- Job: stop a sliding cutting board at its rear position on a food machine's table. Two stops work together.
- Datum: table top, z = 0; machine centreline, x = 0; board's rear edge when home, y = 0.
- Board: polyethylene, 12 mm thick, 700 mm wide, corners rounded by 12 mm. It slides toward +y and must be met at x = ±325.
- A tank wall stands at y = 35.
- A blade passes just above the board and may cross the stop, so nothing may stand above z = 12.
- An operator's push of 250 N may fall on one stop.
- The 2 mm steel table can be reached from below during building.
- Wet, hosed daily, wiped by hand.
- 50 a year.

The blade sets the height. At 11 mm the pin stays 1 mm below the board's top and still meets most of its edge.

A 12 mm diameter is chosen for the soft polyethylene, since a thin pin would dent it. Strength is ample: 250 N acting at most 9 mm up gives 250 x 9 / 98 = 23 MPa at the chamfered foot, which is 10 mm across. Either of its welds would hold the pin alone: the 5.5 mm plug, pulled as the pin tips over the foot's edge, at 250 x 9 / (5 x 24) = 19 MPa, and the bead round the foot, a ring 1 mm wide, at 250 x 9 / 88 = 26 MPa.

It is turned from stainless 304 bar, which suits the wet table and welds to it. The foot is flat, so it sits tight on the sheet and can be plug-welded from below. That leaves no screw head or slot on the food side. The plug alone would leave an open seam, unfit for a food table: it holds only the middle of the foot, and round it, with a mere 0.3 mm chamfer, wet crumbs could creep (11.4 - 5.5) / 2 = 3 mm in, where neither hose nor cloth reaches. So the foot has a 1 mm chamfer, and once the pin is plugged, a TIG bead fills that chamfer all round. What stands proud of the pin's side is dressed off flush, so that the board still meets the pin. The top edge has a 2 mm chamfer, so a wiping hand meets no sharp corner.

The part in build123d (millimetres):

```python
"""Carrier pin, a stop for the board. The origin is the middle of its foot, which stands on the table at x = ±325, y = 6."""

import math
from build123d import *

PIN_D = 12
STOCK = 2.5
UP, DOWN = (Align.CENTER, Align.CENTER, Align.MIN), (Align.CENTER, Align.CENTER, Align.MAX)
CUT = Mode.SUBTRACT


def pilot_hole(cut):
    """Diameter and depth of the hole that is drilled ahead of a tap or reamer."""
    if cut.kind == "tap":
        return round(round((cut.d - cut.pitch) * 10 + 0.01) / 10, 1), cut.depth + 3 * cut.pitch
    return round(cut.d - 0.2, 1), cut.depth + 1


def machine(cuts):
    for cut in cuts:
        def at(z):
            return Locations(*[cut.plane.location * Pos(x, y, z) for x, y in cut.spots])
        with at(0):
            if cut.kind == "face" and isinstance(cut.d, tuple):
                Box(*cut.d, 2 * STOCK, align=UP, mode=CUT)
            elif cut.kind == "face":
                Cylinder(cut.d / 2, 2 * STOCK, align=UP, mode=CUT)
            elif cut.kind not in ("pocket", "groove"):
                Cylinder(cut.d / 2, cut.depth, align=DOWN, mode=CUT)
            if cut.head:
                Cylinder(cut.head[0] / 2, cut.head[1], align=DOWN, mode=CUT)
            if cut.fit:
                Cone(cut.d / 2, cut.d / 2 + 0.5, 0.5, align=DOWN, mode=CUT)  # lead-in
        if cut.kind == "pocket":
            with BuildSketch(cut.plane) as outline, Locations(*cut.spots):
                RectangleRounded(*cut.d)
            extrude(outline.sketch, amount=cut.depth, dir=-cut.plane.z_dir, mode=CUT)
        if cut.kind == "groove":
            turn([(cut.cored / 2, 0), (cut.cored / 2, -cut.depth), (cut.d / 2, -cut.depth), (cut.d / 2, 0)], cut.plane, CUT)
        if cut.kind == "drill" and not cut.through:
            with at(-cut.depth):
                Cone(0, cut.d / 2, 0.3 * cut.d, align=DOWN, mode=CUT)  # drill point
        if cut.kind in ("tap", "ream") and not cut.through:
            d, depth = pilot_hole(cut)
            with at(0):
                Cylinder(d / 2, depth, align=DOWN, mode=CUT)


def broken(profile):
    """A lathe profile of (radius, z), where a third number is a 45 degree chamfer on that corner."""
    points = []
    for before, here, after in zip(profile[-1:] + profile[:-1], profile, profile[1:] + profile[:1]):
        for other in (before, after) if len(here) > 2 else (None,):
            share = here[2] / math.dist(here[:2], other[:2]) if other else 0
            points.append(tuple(round(here[i] + share * ((other or here)[i] - here[i]), 4) for i in (0, 1)))
    return points


def turn(profile, on=Plane.XY, mode=Mode.ADD, blend=0):
    """Revolves a profile about the z axis of a plane. blend rounds the corners of a core that lie below that plane."""
    with BuildSketch(Plane(on.origin, on.x_dir, -on.y_dir)) as half:
        Polygon(*broken(profile), align=None)
        if blend:
            fillet([v for v in half.vertices() if v.X > 0 > v.Y > min(p[1] for p in profile)], blend)
    revolve(half.sketch, Axis(on.origin, on.z_dir), mode=mode)


CARRIER_PIN = [(0, 0), (PIN_D / 2, 0, 1), (PIN_D / 2, 11, 2), (0, 11)]  # a TIG bead fills the foot's chamfer all round, dressed flush
profile = CARRIER_PIN
cuts = ()

with BuildPart() as piece:
    turn(profile)
    machine(cuts)

result = piece.part
```
